Backbone of a suction gripper that plugs into the tip of a 40 x 70 x 3 rectangular tube arm, with inner corners of radius 3; 100 a year, oily. Datum: x out from the tip, z up from the arm's top face. Three 20 mm rods cross it at x = 20, 320 and 380, axes at z = 0. A head above clamps arm and first rod with M8 at x = -90, -50, -12 and 52; a cap holds the others with M8 at 350. A cross plate straddles it, on M6 at x = 266, 9 each side. Ejectors sit on both sides, on M5 at (x,z) = (157,-40) and (213,-20). A screw through the arm's front wall enters at (-128,-15). An 8 mm hose pair and thin cables leave the arm underneath. The panel lifts as 392 N at x = 282.

The panel's 392 N, 282 beyond the tip, bends the spine with 111 N m where it leaves the arm. A solid 6061-T6 bar, 32 x 50, sees 8 MPa there. At the first rod's seat, where 43 of height remains and a screw hole passes through, it is about 13 MPa.

The bar is 550 long, with 145 inside the arm. It is 2 narrower than the tube's inside, because welded tube varies, and screws pull it against the top and front walls. The chamfers of 3.5 along its top clear the tube's inner corners of radius 3: with 2.5 the bar would foul the front one by 0.04 and couldn't lie flat on both walls. Its 50 height leaves 14 below for hoses and cables.

Each rod lies in an open seat 7 deep, milled with the bar on its side. A set screw from below pushes the first rod up against the head, so it is gripped whatever the arm's wall thickness turns out to be.

The part in build123d (millimetres):

```python
"""Spine. Plugs into the arm's tip and carries the three rods; hoses and cables leave the arm beneath it.

Built from the middle of its inner end, x outward and z up from its own top: the arm's tip is at x = 145, the arm's top face at z = 3."""

from build123d import *

PITCH = {4: 0.7, 5: 0.8, 6: 1, 8: 1.25, 10: 1.5, 12: 1.75}
TAP_DRILL = {4: 3.3, 5: 4.2, 6: 5, 8: 6.8, 10: 8.5, 12: 10.2}
CLEARANCE = {4: 4.5, 5: 5.5, 6: 6.6, 8: 9, 10: 11, 12: 13.5}


def grid(us, vs):
    return [(u, v) for u in us for v in vs]


COLUMN_LOW = -112
FOOT = (120, 80, 12)
FOOT_FRONT = -232
FOOT_UNDER, FOOT_INSIDE = COLUMN_LOW - FOOT[2], FOOT_FRONT + FOOT[2]
ARM = (40, 70, 3)
ARM_TOP = FOOT_UNDER - 1  # a gap of 1 under the machine's foot
ARM_Y = FOOT_INSIDE + ARM[0] / 2
TUBE_PLAY = (2, 3)  # the raw tube's inside varies by 1: what plugs into it is so much smaller, and is screwed against its walls
INSERT_WIDE, INSERT_HIGH = (size - 2 * ARM[2] - play for size, play in zip(ARM, TUBE_PLAY))
ROD, ROD_Z = 20, ARM_TOP
RODS_X = (945, 1245, 1305)
SPINE_X, SPINE_HIGH, SPINE_EDGE = (780, 1330), 50, 3.5  # the edge's chamfer clears the tube's inner corners of radius 3
SPINE_WIDE, SPINE_Y, SPINE_TOP = INSERT_WIDE, ARM_Y - TUBE_PLAY[0] / 2, ARM_TOP - ARM[2]  # against the arm's front and top walls
SPINE_LOCK = (797, -140)
HEAD_SCREWS_X = (835, 875, 913, 977)
ROD_LOCK_SINK = 30  # a set screw from below locks the first rod against the head
BRIDGE_X = sum(RODS_X[1:]) / 2
CROSS_X = 1185
CROSS_T = 12
CROSS_SCREWS = grid([CROSS_X + CROSS_T / 2], (SPINE_Y - 9, SPINE_Y + 9))
EJECTOR_AT = (1110, -155)
EJECTOR_HOLES = [(-28, -10), (28, 10)]
RIGHT = (1, 0, 0)
BACK = (0, 1, 0)
FRONT = (0, -1, 0)
UP = (0, 0, 1)
DOWN = (0, 0, -1)
BELOW = (Align.CENTER, Align.CENTER, Align.MAX)


def at(point, way=UP, along=None):
    """A place whose z points along way and whose x points along along."""
    return Location(Plane(origin=point, x_dir=along or (BACK if way[0] else RIGHT), z_dir=way))


def spots(way, level, points):
    """Places on the face that looks along way at that level; points are (y, z), (x, z) or (x, y)."""
    k = [abs(w) for w in way].index(1)
    return [at((*p[:k], level, *p[k:]), way) for p in points]


def moved(points, du, dv):
    return [(u + du, v + dv) for u, v in points]


def block(x, y, z, mode=Mode.ADD):
    with Locations((sum(x) / 2, sum(y) / 2, sum(z) / 2)):
        Box(abs(x[1] - x[0]), abs(y[1] - y[0]), abs(z[1] - z[0]), mode=mode)


def drilled(places, d, deep):
    with Locations(places):
        Cylinder(d / 2, deep, align=BELOW, mode=Mode.SUBTRACT)


def tapped(places, size, deep):
    """A blind thread; the drill goes three pitches deeper."""
    drilled(places, size, deep)
    drilled(places, TAP_DRILL[size], deep + 3 * PITCH[size])


with BuildPart() as spine:
    block((0, SPINE_X[1] - SPINE_X[0]), (-SPINE_WIDE / 2, SPINE_WIDE / 2), (0, -SPINE_HIGH))
    chamfer(spine.faces().sort_by(Axis.Z)[-1].edges(), SPINE_EDGE)
    drilled(spots(FRONT, -SPINE_WIDE / 2, moved(grid(RODS_X, [ROD_Z]), -SPINE_X[0], -SPINE_TOP)), ROD, SPINE_WIDE)
    tapped(spots(UP, 0, moved(grid([*HEAD_SCREWS_X, BRIDGE_X], [0]), -SPINE_X[0], 0)), 8, 20)
    tapped(spots(UP, 0, moved(CROSS_SCREWS, -SPINE_X[0], -SPINE_Y)), 6, 15)
    rod_lock = spots(DOWN, -SPINE_HIGH, [(RODS_X[0] - SPINE_X[0], 0)])
    drilled(rod_lock, CLEARANCE[6], ROD_LOCK_SINK)
    drilled(rod_lock, 6, SPINE_HIGH)
    tapped(spots(FRONT, -SPINE_WIDE / 2, moved([SPINE_LOCK], -SPINE_X[0], -SPINE_TOP)), 6, 15)
    drilled(spots(FRONT, -SPINE_WIDE / 2, moved(EJECTOR_HOLES, EJECTOR_AT[0] - SPINE_X[0], EJECTOR_AT[1] - SPINE_TOP)), 5, SPINE_WIDE)

result = spine.part
```
